One bar makes the three contact arms of a 660 V circuit breaker open together. The mechanism turns it at the centre pole, and it drives the outer two.

Axes: x along the bar, centre pole at x = 0, mm.

- Poles at x = 0 and ±75, at different phases; 8 kV impulse between them.
- It turns through 20° in 18.4 mm round seats in two partitions, each about 11 thick, at x = ±37.5. It must also locate itself endways there.
- In each pole a steel carrier, a channel 14.4 wide outside, bears with its flat back 6.5 in front of the bar's axis. One M5 screw, square to the axis and through it, holds the carrier, which must not twist on that screw.
- Each outer contact presses with 39 N, 77 from the axis.
- Heaters at 115 °C lie close below.
- Life 8,000 operations; 20,000 bars a year.

A metal bar would join the three phases, so I compression-mould this one in glass-filled polyester (BMC), which also stands the heat from below.

The round lengths are 18 mm in diameter and run in the partitions with 0.2 mm all round. An outer contact asks 39 × 77 = 3,000 Nmm, which gives 16 × 3,000 / (π × 18³) = 2.6 MPa of shear. The drilled seats see more, but start from this low figure.

At each pole the bar becomes a block, 22 mm wide and 13 mm high. A channel 14.8 mm wide and 2 mm deep takes the carrier's back. Its two cheeks stop the carrier from turning on its single screw. The screw hole widens from the middle toward both faces, so that the core pins draw out.

Two flanges, 26 mm across, stand just outside the partitions. They hold the bar endways to about 0.4 mm each way and cover the gap round it, which lengthens the path for a flashover.

CAD program (CadQuery, mm):

```python
"""Crossbar. Its axis along x, the carriers' seats toward z."""

from math import radians, tan
import cadquery as cq

PITCH = 75
DRAFT = 1
POLES = (-PITCH, 0, PITCH)
CLEAR_M5 = 5.5
COPPER_T = 5
STEEL_T = 2
PLAY = 0.2
BAR_D = 18
SEAT_T = 13
SEAT_BACK = 8.2
BAR_SEAT = 22
FLANGE_X = 44.5
FLANGE_T = 2.5
CARRIER_IN = COPPER_T + PLAY
LOWER_X = CARRIER_IN + STEEL_T + PLAY


def block(w, l, start, end, draft=DRAFT):
    """A moulded block or pocket, w x l at height start, that narrows by its draft on the way to end."""
    lean = 2 * abs(end - start) * tan(radians(draft))
    return (
        cq.Workplane("XY", origin=(0, 0, start))
        .rect(w, l)
        .workplane(offset=end - start)
        .rect(w - lean, l - lean)
        .loft(ruled=True)
    )


def post(d, start, end, draft=DRAFT):
    """A round boss or hole, d across at height start."""
    high = abs(end - start)
    solid = cq.Solid.makeCone(
        d / 2,
        d / 2 - high * tan(radians(draft)),
        high,
        cq.Vector(0, 0, start),
        cq.Vector(0, 0, end - start),
    )
    return cq.Workplane(obj=solid)


def turned(*corners):
    """A profile turned about the x axis."""
    return cq.Workplane("XY").polyline(corners).close().revolve(360, (0, 0, 0), (1, 0, 0))


def shaft(d, *spans):
    """Round lengths of a bar along x, with flanges against flashover that also locate it at the partitions."""
    body = cq.Workplane("XY")
    for start, end in spans:
        body = body.add(
            turned((start, 0), (end, 0), (end, 1), (end - 0.5, d / 2), (start + 0.5, d / 2), (start, 1))
        )
    body = body.combine()
    high = d / 2 + 4
    foot = FLANGE_T / 2
    tip = foot - high * tan(radians(90 - 88))
    for x in (-FLANGE_X, FLANGE_X):
        body = body.union(turned((x - foot, 0), (x + foot, 0), (x + tip, high), (x - tip, high)))
    return body


near, half = BAR_SEAT / 2 - 2.5, SEAT_T / 2

seat = (
    block(BAR_SEAT, SEAT_T + 0.3, 0, -SEAT_BACK)
    .union(block(BAR_SEAT, SEAT_T + 0.3, 0, half + STEEL_T))
    .cut(block(2 * LOWER_X, 2 * SEAT_T, half + STEEL_T, half))
)
for end in (-SEAT_BACK, half):
    seat = seat.cut(post(CLEAR_M5, 0, end, -DRAFT))

bar = shaft(BAR_D, (near - PITCH, -near), (near, PITCH - near))
for x in POLES:
    bar = bar.union(seat.translate((x, 0, 0)))

result = bar
```
